The lower half of a drone's removable battery cartridge. Datum: middle of its front end, underside; y runs to the tail, z up.

- Bay: 28.1 mm wide, runners under x ±11.4, end stop at y 0, ceiling at z 12.5. A 0.85 mm lid closes the tray within that height.
- A wall across the bay's floor, y 49.0 to 49.9, tops out just under z 0: the place to latch.
- Behind it is a finger recess 16.2 mm wide and 7 mm deep, open below and at the tail.
- An adult finger releases and pulls the cartridge, 21 g.
- Cell: soft pouch, 25 x 43 x 8 mm, on 0.5 mm clear film; nothing may press into it. It needs 0.8 mm above for swelling. Its label must show.
- Charge board: 24.6 x 12.8 x 0.8 mm, underside at z 6.65, 1.2 mm holes at (±10.2, 11.8). Sockets face forward at x -6.5 and x 4.
- No side slides; 100,000 a year.

The latch bends at every battery change, which settles polypropylene for the whole tray. It is an open box, 27.6 x 62.5 x 11.5 mm with 0.85 mm walls, moulded with the parting at its rim.

Slots free a tongue in the floor, rooted near the tail. Its 0.85 mm barb hooks about 0.8 mm behind the bay's wall, with a ramp in front so that it clicks in. A ribbed button hangs 5.4 mm into the recess for the fingertip, and a tab behind it takes the pull.

The tongue bends between button and root, 4.5 mm. At its full 6.4° the mean strain is 0.85 x 0.112 / (2 x 4.5) = 1.1 %, and about 1.6 % at the root.

Four ribs hold film and cell 1.35 mm above the floor, the room that the latch's tip needs. A 12 x 17.5 mm window shows the label. Posts with pegs locate the board, and two notches in the front wall clear its sockets.

The part in FreeCAD (millimetres):

```python
"""Battery tray, in the drone's coordinates: the brief's datum lies at (0, -27, 62.95)."""

import math
import FreeCAD as App
import Part
from FreeCAD import Vector

WALL = 0.9
DRAFT = math.tan(math.radians(0.7))
BOX_Z = 56
BAY_Z = 62.9
PACK_HALF, PACK_FRONT, PACK_REAR = 13.8, -27, 35.5
PACK_Z, PACK_RIM, PACK_WALL = BAY_Z + 0.05, 74.45, 0.85
FINGER_Y, FINGER_R = 31, 8  # the recess for the thumb
LATCH_HALF = 4.8
LATCH_ROOT = 33.7
LATCH_TIP = 19.4
LATCH_BARB, LATCH_PLAY, LATCH_ROOM = 0.85, 0.3, 1.35
BUTTON_HALF, BUTTON_Y, BUTTON_Z = 4.3, (24.2, 29.2), 57.6  # the ribbed button on the latch stands where a fingertip of 16 mm reaches
LINER_Z, LINER_T = PACK_Z + PACK_WALL + LATCH_ROOM, 0.5
CELL_SIZE, CELL_Y, CELL_Z = (25, 43, 8), 12.5, LINER_Z + LINER_T  # an 802540 pouch and 3 mm for its protection board; 0.8 is left above it for swelling
POWER_X = 4
USB_X = -6.5
BOARD_T = 0.8
CHARGE_SIZE, CHARGE_Y, CHARGE_Z = (24.6, 12.8), -19.4, 69.6
CHARGE_PEGS = [(-10.2, 4.2), (10.2, 4.2)]


def steps(first, last, count):
    return [first + (last - first) * k / count for k in range(count + 1)]


def both_sides(half):
    """A whole outline from its +x half, given front to rear."""
    return [*half, *((-x, *rest) for x, *rest in half[::-1] if x)]


def oblong(x0, x1, y0, y1, r=0):
    return [(x0, y0, r), (x1, y0, r), (x1, y1, r), (x0, y1, r)]


def left(v):
    """A vector turned by 90 degrees about z."""
    return Vector(-v.y, v.x, 0)


def inset_points(corners, inset, z):
    points, moved = [Vector(c[0], c[1], z) for c in corners], []
    for a, b, c in zip(points[-1:] + points, points, points[1:] + points[:1]):
        n, m = left((b - a).normalize()), left((c - b).normalize())
        moved.append(b + (n + m) * (inset / (1 + n.dot(m))))
    return moved


def outline(corners, z, inset=0):
    """An anticlockwise polygon of corners (x, y) or (x, y, radius) at height z, moved inward by inset; rounded corners are convex."""
    points, joints = inset_points(corners, inset, z), []
    for corner, a, b, c in zip(corners, points[-1:] + points, points, points[1:] + points[:1]):
        if len(corner) > 2 and corner[2]:
            back, on = (a - b).normalize(), (c - b).normalize()
            r = max(corner[2] - inset, 0.2)
            half = math.acos(back.dot(on)) / 2
            joints.append([b + back * (r / math.tan(half)),
                           b + (back + on).normalize() * (r / math.sin(half) - r),
                           b + on * (r / math.tan(half))])
        else:
            joints.append([b])
    edges = []
    for joint, following in zip(joints, joints[1:] + joints[:1]):
        if len(joint) > 1:
            edges.append(Part.Arc(*joint).toShape())
        edges.append(Part.LineSegment(joint[-1], following[0]).toShape())
    return Part.Wire(edges)


def hull(*levels):
    """Straight flanks between outlines, each given as (corners, height, inset)."""
    return Part.makeLoft([outline(corners, z, inset) for corners, z, inset in levels], True, True)


def pad(corners, z0, z1, inset=0, draft=DRAFT):
    """An extrusion from z0 that narrows toward z1."""
    return hull((corners, z0, inset), (corners, z1, inset + draft * abs(z1 - z0)))


def pin(at, r, tip, root):
    """A drafted core pin of radius r at its tip, which is above its root."""
    return Part.makeCone(r + DRAFT * (tip - root), r, tip - root, Vector(at[0], at[1], root))


def strip(line, thickness):
    """The corners of a band along a polyline."""
    points = [Vector(x, y, 0) for x, y in line]
    ways = [(b - a).normalize() for a, b in zip(points, points[1:])]
    across = [left(a + b) * (thickness / 2 / (1 + a.dot(b))) for a, b in zip(ways[:1] + ways, ways + ways[-1:])]
    band = [p - n for p, n in zip(points, across)] + [p + n for p, n in zip(points[::-1], across[::-1])]
    return [(p.x, p.y) for p in band]


def rib(line, root, tip, thickness=0.9):
    """A drafted rib along a polyline; thickness is that of its tip."""
    corners = strip(line, thickness)
    return hull((corners, root, -DRAFT * abs(tip - root)), (corners, tip, 0))


def pair(*solids):
    return [*solids, *(s.mirror(Vector(0, 0, 0), Vector(1, 0, 0)) for s in solids)]


PACK_PLAN = oblong(-PACK_HALF, PACK_HALF, PACK_FRONT, PACK_REAR, 1.2)
BUTTON_PLAN = both_sides([(BUTTON_HALF, BUTTON_Y[0], 2), (BUTTON_HALF, BUTTON_Y[1], 1.2)])
PACK_NOTCHES = [(USB_X, 4.2), (POWER_X, 2.9)]  # for the micro-USB receptacle and the power socket


def tray_hollow():
    floor = PACK_Z + PACK_WALL
    rests = [(x, CHARGE_Y + y) for x, y in CHARGE_PEGS]
    hollow = pad(PACK_PLAN, PACK_RIM + 1, floor, PACK_WALL - DRAFT)
    hollow = hollow.multiFuse([pad(oblong(x - half, x + half, PACK_FRONT - 0.5, PACK_FRONT + 2), PACK_RIM + 0.9, CHARGE_Z + BOARD_T - 0.2)
                               for x, half in PACK_NOTCHES]).removeSplitter()
    hollow = hollow.cut(pair(
        *(rib([(x, CELL_Y - CELL_SIZE[1] / 2 - 0.5), (x, PACK_REAR)], PACK_Z, LINER_Z, 0.7) for x in (6.8, 10.6)),
        rib([(6, CELL_Y - CELL_SIZE[1] / 2 - 0.8), (PACK_HALF, CELL_Y - CELL_SIZE[1] / 2 - 0.8)], PACK_Z, CELL_Z + CELL_SIZE[2] - 1),
        rib([(10.2, PACK_FRONT), (10.2, PACK_FRONT + 2.2)], PACK_Z, CHARGE_Z),
        rib([(8, CHARGE_Y + CHARGE_SIZE[1] / 2 + 0.15), (8, CELL_Y - CELL_SIZE[1] / 2 - 0.6)], PACK_Z, CHARGE_Z + BOARD_T + 0.3)))  # bed for the liner, stop for the cell, rests and stops for the board
    for x, y in rests:
        hollow = hollow.cut([Part.makeCone(1.2, 1.1, CHARGE_Z - PACK_Z, Vector(x, y, PACK_Z)),
                             Part.makeCylinder(0.55, 1, Vector(x, y, CHARGE_Z)),
                             Part.makeCone(0.55, 0.35, 0.2, Vector(x, y, CHARGE_Z + 1))])
    return hollow.fuse(pad(BUTTON_PLAN, floor + 0.2, BUTTON_Z + 0.8, 0.8, 0.04)).removeSplitter()  # cores out the button


def tray_outside():
    catch = FINGER_Y - FINGER_R - WALL - 0.1 - LATCH_PLAY
    barb = [(LATCH_TIP + 0.1, PACK_Z + 0.3), (LATCH_TIP + 0.1, PACK_Z), (catch - 0.4, PACK_Z - LATCH_BARB), (catch, PACK_Z - LATCH_BARB), (catch, PACK_Z + 0.3)]
    outside = pad(PACK_PLAN, PACK_RIM, PACK_Z)
    return outside.multiFuse([
        pad(oblong(-FINGER_R + 0.2, FINGER_R - 0.2, PACK_REAR - 1.7, PACK_REAR - 0.2), PACK_Z + 0.3, BOX_Z + 0.4),  # pull tab
        Part.Face(Part.makePolygon([Vector(-1.5, y, z) for y, z in barb + barb[:1]])).extrude(Vector(3, 0, 0)),
        pad(BUTTON_PLAN, PACK_Z + 0.3, BUTTON_Z, 0, 0.04),
        *(rib([(-half, y), (half, y)], BUTTON_Z + 0.3, BUTTON_Z - 0.4, 0.6)
          for y, half in zip(steps(BUTTON_Y[0] + 0.9, BUTTON_Y[1] - 0.8, 2), (2.4, 2.9, 3.3))),  # ribs on the button
    ]).removeSplitter()


def tray_windows():
    side, tip = LATCH_HALF + 0.5, LATCH_TIP - 0.5
    return [rib([(-side, LATCH_ROOT), (-side, tip), (side, tip), (side, LATCH_ROOT)], PACK_Z - 1.5, PACK_Z + PACK_WALL + 0.2, 0.95),
            pad(oblong(-6, 6, -7, 10.5, 1.2), PACK_Z - 0.5, PACK_Z + PACK_WALL + 0.2),  # frees the latch; shows the cell's label
            *pair(pad(oblong(PACK_HALF - 0.55, PACK_HALF + 1, 16.5, 22.5), PACK_Z - 0.5, PACK_Z + 0.5)),  # a notch in each lower edge
            *(pin(at, 0.6, PACK_Z + 0.25, PACK_Z - 0.5) for at in ((0, -12.5), (-10.6, 27.5)))]  # dimples


tray = tray_outside().cut(tray_hollow())
tray = tray.cut(tray_windows())

result = tray.removeSplitter()
Part.show(result)
```
